A hand valve's plug can be lifted out of its barrel from above. Stop that with a part on the lower end of its stem, 150,000 a year.

The stem is HDPE, 5.9 mm thick, and ends in a flat face with a 0.4 mm chamfer. A hole in its centre is 3 mm wide and 3.5 mm deep. The face stands 0.15 mm proud of a soft seal's flange, which is 10 mm across with a 6.2 mm bore. Above this flange, which is 0.8 mm thick, lies the barrel's hard rim, 11 mm across with a 7.8 mm bore. Your part turns with the stem under that flange, through 90°, and mustn't clamp it.

Someone may pull on the handle with 30 N. There is 1.5 mm of room below the stem's face, and cloth beyond that, so leave no sharp rim. The joint is never opened again.

The plug must stay in for good, so the cap is HDPE like the stem and is welded to it.

It is a disc 10 mm across, as wide as the flange above it, and so overlaps the flange's bore by 1.9 mm all round. Behind the soft flange it overlaps the barrel's hard rim by 1.1 mm, and that takes the pull. It seats on the stem's end face, which keeps the 0.15 mm gap and lets it turn freely. At 1.4 mm thick it fits the 1.5 mm of room, and its rim slopes in by 15° toward the cloth. The slope alone would leave a sharp lower edge, so that edge is rounded by 0.5 mm. The thickness comes from the pull: 30 N on the barrel's rim would bend a 1.2 mm disc on a 2.9 mm peg with some 25 MPa at the peg's root, about where HDPE yields. At 1.4 mm, and with the thicker peg below, it is 16 MPa.

A peg centres it in the stem: its last 1 mm is 2.9 mm across in a 3 mm hole, with a 0.3 mm chamfer to lead it in. It is 3 mm long, so the 3.5 mm hole leaves space for displaced melt. A peg of 2.9 mm all along would be 0.05 mm clear of the hole all round, so its side wouldn't weld, and melting the end face instead would use up the 0.15 mm gap. The 2 mm of peg next to the disc are therefore 3.4 mm across, for an ultrasonic shear weld. A 1 mm hole runs through the cap along its axis: the melt shuts off the stem's blind hole, and air trapped there would hold the disc off the stem's face or blow through the weld. That weld has 19 mm², on which 30 N give 1.6 MPa.

CAD program (CadQuery, mm):

```python
"""Valve cap. Keeps the plug in its barrel.

The origin lies on the stem's axis, 6.95 mm above its end face; z points up to the handle.
"""

import cadquery as cq

GLUE_GAP = 0.05
BARREL = 10
BARREL_LOW = -6
SEAT_FLANGE = 0.8
STEM_PLAY = 0.15
STEM_END = BARREL_LOW - SEAT_FLANGE - STEM_PLAY
CAP_PEG = 3
CAP_PEG_LONG = 3
CAP_THICK = 1.4
CAP_ROUND = 0.5
WELD = 3.4  # 0.2 mm a side more than the stem's hole
WELD_LONG = 2
AIR_HOLE = 1

stem_end = cq.Workplane("XY", origin=(0, 0, STEM_END))

cap = (
    stem_end.workplane(invert=True)
    .circle(BARREL / 2)
    .extrude(CAP_THICK, taper=15)
    .faces("<Z")
    .edges()
    .fillet(CAP_ROUND)  # toward the cloth
)
peg = stem_end.circle(CAP_PEG / 2 - GLUE_GAP).extrude(CAP_PEG_LONG)
weld = stem_end.circle(WELD / 2).extrude(WELD_LONG)

result = (
    cap.union(peg)
    .union(weld)
    .faces(">Z")
    .edges()
    .chamfer(0.3)
    .faces(">Z")
    .workplane()
    .hole(AIR_HOLE)  # lets the air out of the stem's hole
)
```
